**Background:** When the rubber bulb of a pipette controller is squeezed, its air must escape. When the bulb recovers, none may return. This one-way valve sits in the floor that closes the bulb.

- The floor is 1.5 mm thick and flat underneath, with the bulb above it and open air below.
- A 2.4 mm hole through the floor is there to hold the valve. Its axis is the datum.
- Four 1.4 mm ports surround it, with centres 2.7 mm to either side and 1.2 mm to front and back.
- The valve opens under hand pressure alone. It shuts by itself before any vacuum has built up, and then holds 10 kPa.
- Below the floor, a tube wall stands 4.9 mm from the axis, and there is 6 mm of depth.
- Above it, a collar wall stands 2.0 mm from the axis.
- It is fitted from below without glue.
- Yearly need: 50,000.

An umbrella does this job in one piece: outgoing air lifts its rim, and vacuum above the floor pulls the rim shut. It is moulded in silicone, which bends easily and seals on a plain face.

The ports reach √(2.7² + 1.2²) + 0.7 = 3.65 mm from the axis. The sealing lip runs from 4.0 to 4.7 mm, outside the ports and just inside the tube wall at 4.9 mm. As moulded, the lip stands 0.45 mm above the floor's underside, so fitting bends it back and it presses before there is any vacuum. At 10 kPa the air adds about π × 4² × 0.010 = 0.5 N.

The 2.4 mm stem fills its hole, and a 3.4 mm bead snaps out above the floor. A thin tail leads the bead through and gives something to pull. The mould parts behind the lip, so no flash lies on the seal, and the bead strips out.

The part in OpenSCAD (millimetres):

```openscad
// Exhaust valve.

$fn = 96;

FLANGE_T = 1.5;
UMBRELLA_R = 4.7;
UMBRELLA_STEM_R = 1.2;

// An umbrella whose rim presses 0.45 into the floor's underside, with a bead and a tail to pull it in by
rim = UMBRELLA_R;
stem = UMBRELLA_STEM_R;
preload = 0.45;

module valve() {
    rotate_extrude()
        polygon([
            [0, -1.4], [2, -1.2], [rim, -0.5], [rim, preload], [rim - 0.7, preload], [rim - 0.9, -0.1], [stem, -0.7],
            [stem, FLANGE_T], [stem + 0.5, FLANGE_T], [stem + 0.5, 2], [0.8, 3.5], [0.7, 6], [0, 6]
        ]);
}

valve();
```
